- One of two pinions on an upright shaft that keep a fork arm square as it runs along two racks.
- Datum: the rack's centre line, across its width, and the shaft axis.
- Rack: module 4, 20 degrees, 40 mm wide, hardened. The shaft axis can stand 40 to 50 mm from its pitch line.
- Shaft: 45 mm, with two DIN 6885 keys of 14 x 9 x 70 mm, opposite each other.
- On the shaft the pinion ends against a shoulder or a gear 50.5 mm from the rack's centre line; a circlip holds the other end.
- Tooth load 18.6 kN, in either direction, mostly at low speed.
- Greased, behind a guard.
- 120 a year.

At 18.6 kN the flanks see about 1,090 MPa on a 40 mm rack, more than tempered steel bears. I therefore use 16MnCr5, hobbed and case-hardened, with the bore ground afterwards.

Twenty-two teeth give a pitch diameter of 88 mm, so the axis stands 44 mm from the pitch line. The root is then 39 mm from the axis and the keyway's corners 27.2 mm, which leaves 11.8 mm of rim. With 20 teeth it would be 7.8 mm, less than a tooth's height of 9 mm.

The teeth are 46 mm wide, 3 mm more than the rack on each side, so small height errors cost no contact. A hub of 72 mm lengthens the piece to 73.5 mm. It reaches that shoulder or gear and covers the 70 mm keys. Two keyways, broached opposite, share 818 N m at about 93 MPa.

The model, in build123d:

```python
"""Shift pinion.

The z axis is the shaft's. z = 0 is the toothed end, at the circlip; the rack's centre line lies at z = 23.
"""

import math
from build123d import *

SIDES = (-1, 1)
X, Y, Z = Vector(1, 0, 0), Vector(0, 1, 0), Vector(0, 0, 1)
CUT = Mode.SUBTRACT
LEAD_IN = 0.8
KEYS = {25: (8, 7, 4, 3.3, 0.3), 45: (14, 9, 5.5, 3.8, 0.5)}  # DIN 6885 A by shaft: width, height, depth in the shaft and in the hub, chamfer
KEY_TURNS = {25: (0,), 45: (0, 180)}  # the larger hubs have two keys
BACKLASH = 0.2
GEAR_BORE = 45
RACK_MODULE = 4
SHIFT_TEETH = 22
SHIFT_PINION_W = 46
SHIFT_PINION_HUB = (72, 27.5)


def mid(span):
    return (span[0] + span[1]) / 2


def size(span):
    return span[1] - span[0]


def about(length, centre=0):
    return centre - length / 2, centre + length / 2


def outline(*points):
    """A polygon; a third number rounds that corner."""
    with BuildSketch() as flat:
        Polygon(*[p[:2] for p in points], align=None)
        for p in points:
            if len(p) > 2:
                fillet(flat.vertices().sort_by_distance((p[0], p[1], 0))[0], p[2])
    return flat.sketch


def panel(u, v, radius=0):
    corner = (radius,) if radius else ()
    return outline((u[0], v[0], *corner), (u[1], v[0], *corner), (u[1], v[1], *corner), (u[0], v[1], *corner))


def toothed(module, teeth):
    """Involute teeth of 20 degrees with rounded roots, the first on +x."""
    pitch, pressure = module * teeth / 2, math.radians(20)
    base, tip, root = pitch * math.cos(pressure), pitch + module, pitch - 1.25 * module
    foot = math.hypot(base, pitch * math.sin(pressure) - module / math.sin(pressure))

    def flank(r, tooth, side):
        roll = math.acos(base / r)
        half = (math.pi * module / 2 - BACKLASH) / (2 * pitch) + math.tan(pressure) - pressure - math.tan(roll) + roll
        return Vector(r, 0).rotate(Axis.Z, 360 * tooth / teeth + side * math.degrees(half))

    def floor(tooth, side):
        return Vector(root, -side * 0.07 * module).rotate(Axis.Z, 360 * (tooth + side / 2) / teeth)

    edges = []
    for k in range(teeth):
        for side in SIDES:
            edges.append(Edge.make_spline([flank(foot + (tip - foot) * f, k, side) for f in (0, 0.15, 0.4, 0.7, 1)]))
            edges.append(Edge.make_tangent_arc(floor(k, side), floor(k, side).cross(Z) * side, flank(foot, k, side)))
        edges.append(Edge.make_three_point_arc(*[flank(tip, k, side) for side in (-1, 0, 1)]))
        edges.append(Edge.make_line(floor(k, 1), floor(k + 1, -1)))
    return Face(Wire(edges))


def slab(sketch, axis, span, mode=Mode.ADD):
    """Extrudes a sketch over a span: along X it is drawn in y and z, along Y in x and z, along Z or on a plane in x and y."""
    plane = axis if isinstance(axis, Plane) else Plane.YZ if axis is X else Plane.XZ if axis is Y else Plane.XY
    way = axis.z_dir if isinstance(axis, Plane) else axis
    extrude(Pos(way * span[0]) * plane.location * sketch, size(span), dir=way, mode=mode)


def rounds(diameter, axis, span, points=((0, 0),), mode=Mode.ADD):
    plane = Plane.YZ if axis is X else Plane.XZ if axis is Y else Plane.XY
    with Locations(*[Pos(axis * mid(span)) * plane.location * Pos(*p) for p in points]):
        Cylinder(diameter / 2, size(span), mode=mode)


def contour(steps, inside=False):
    """Diameter and station along a turned piece, with a lead-in on each free corner except at circlip grooves."""
    ends, sign, points = [steps[0], *[z for _, z in steps[1:]]], -1 if inside else 1, []
    lands = [(d, a, b) for (d, b), a in zip(steps[1:], ends)]
    for k, (d, a, b) in enumerate(lands):
        free = [not 0 <= n < len(lands) or sign * (d - lands[n][0]) > 4 for n in (k - 1, k + 1)]
        points += [(d - 2 * sign * LEAD_IN, a), (d, a + LEAD_IN)] if free[0] else [(d, a)]
        points += [(d, b - LEAD_IN), (d - 2 * sign * LEAD_IN, b)] if free[1] else [(d, b)]
    return points


def spun(*points, mode=Mode.ADD):
    """Revolves a section of (diameter, z) about z."""
    revolve(Plane.XZ * outline(*[(p[0] / 2, *p[1:]) for p in points]), Axis.Z, mode=mode)


def keyed_gear(module, teeth, width, shaft, hub):
    length, (key, _, _, depth, _) = width + hub[1], KEYS[shaft]
    slab(toothed(module, teeth), Z, (0, width))
    rounds(hub[0], Z, (width, length))
    spun(*contour((0, (shaft, length)), True), (0, length), (0, 0), mode=CUT)
    for turn in KEY_TURNS[shaft]:
        slab(Rot(0, 0, turn) * panel((0, shaft / 2 + depth), about(key)), Z, (0, length), CUT)


with BuildPart() as pinion:
    keyed_gear(RACK_MODULE, SHIFT_TEETH, SHIFT_PINION_W, GEAR_BORE, SHIFT_PINION_HUB)

result = pinion.part
```
